This piece of pressure hull leads from the straight body of an underwater vehicle into its tapering tail. Take the large end as datum. There it is welded to a ring of 550 mm outside and 500 mm inside diameter. At the other end it meets a cone that narrows by 16 degrees to the axis; the cone's edge is 422.9 mm across outside, 335 mm behind the datum, and 403.6 mm across inside, 332 mm behind it. The edge is cut square to the cone's wall. Sea water presses from outside with 1.21 MPa, and flows past at up to 5 knots, so the outside should be smooth. The yearly need is 25.

A round, thin-walled piece of this size at 25 a year suits spinning: one former, and no seam along the length. 5052-H32 stands sea water and welds to its neighbours.

The wall is 10 mm, which matches the cone's edge and gives 1.21 × 275 / 10 = 33 MPa of hoop stress at the large end. A sharp corner between cylinder and cone would bend the wall under pressure, so a radius of 800 mm spreads the 16-degree turn over about 220 mm of skin. It ends just short of the ring.

The small end is faced flat, square to the axis, while the cone's edge is square to its own wall. With no more than that, the two would touch at the inside and stand 2.8 mm apart at the outside. That groove would open by only 16 degrees through 10 mm of wall, too narrow for the weld to reach its root, and the large end would meet the ring's square face with no groove at all. So both ends have a 45-degree bevel on the outside, down to a land of 2 mm at the inside. The grooves open by 61 degrees at the cone and 45 degrees at the ring, and both seams can be welded through from outside.

CAD program (CadQuery, mm):

```python
"""Tail shell.

z runs forward along the axis from the flat end of the whole tail, 755 mm behind the brief's datum:
the small end lies at z = 422.8 and the large end at z = 755.
"""

import math
import cadquery as cq

HULL_R = 275
HULL_WALL = 10
REAR_SEAM = -605
TAIL_SEAM = -1030
TAIL_X, TAIL_R = -1450, 91  # the tail's flat end, and the cone's radius there
TAIL_ANGLE, TAIL_BLEND = 16, 800
SOCKET_L = 90
WELD_LAND = 2  # left square at the inside of both ends, below their 45-degree bevels


def sin(degrees):
    return math.sin(math.radians(degrees))


def cos(degrees):
    return math.cos(math.radians(degrees))


def tan(degrees):
    return math.tan(math.radians(degrees))


TAIL_L = REAR_SEAM - SOCKET_L - TAIL_X


def tail_radius(x):
    return TAIL_R + (x - TAIL_X) * tan(TAIL_ANGLE)


BLEND_Z = (HULL_R - TAIL_R) / tan(TAIL_ANGLE) + TAIL_BLEND * tan(TAIL_ANGLE / 2)  # where the blend meets the cylinder


def blend(radius, angle):
    """The point (radius, height) on an arc about the blend's centre."""
    return HULL_R - TAIL_BLEND + radius * cos(angle), BLEND_Z - radius * sin(angle)


TAIL_SHELL_END = TAIL_SEAM - TAIL_X + HULL_WALL * sin(TAIL_ANGLE)
WELD_ROOTS = [  # the inner edges of the small and the large end
    (tail_radius(TAIL_SEAM) - HULL_WALL * cos(TAIL_ANGLE), TAIL_SHELL_END),
    (HULL_R - HULL_WALL, TAIL_L),
]
INNER_BLEND = TAIL_BLEND - HULL_WALL

course = (
    cq.Workplane("XZ")
    .moveTo(tail_radius(TAIL_X + TAIL_SHELL_END), TAIL_SHELL_END)
    .lineTo(*blend(TAIL_BLEND, TAIL_ANGLE))
    .threePointArc(blend(TAIL_BLEND, TAIL_ANGLE / 2), blend(TAIL_BLEND, 0))
    .lineTo(HULL_R, TAIL_L)
    .lineTo(*WELD_ROOTS[1])
    .lineTo(*blend(INNER_BLEND, 0))
    .threePointArc(blend(INNER_BLEND, TAIL_ANGLE / 2), blend(INNER_BLEND, TAIL_ANGLE))
    .lineTo(*WELD_ROOTS[0])
    .close()
    .revolve(360, (0, 0, 0), (0, 1, 0))
)

for (r, z), way in zip(WELD_ROOTS, (1, -1)):  # bevels for the welds
    toe, reach = r + WELD_LAND, 2 * HULL_WALL
    bevel = (
        cq.Workplane("XZ")
        .polyline([(toe - 1, z - way), (toe + reach, z - way), (toe + reach, z + way * reach)])
        .close()
        .revolve(360, (0, 0, 0), (0, 1, 0))
    )
    course = course.cut(bevel)

result = course
```
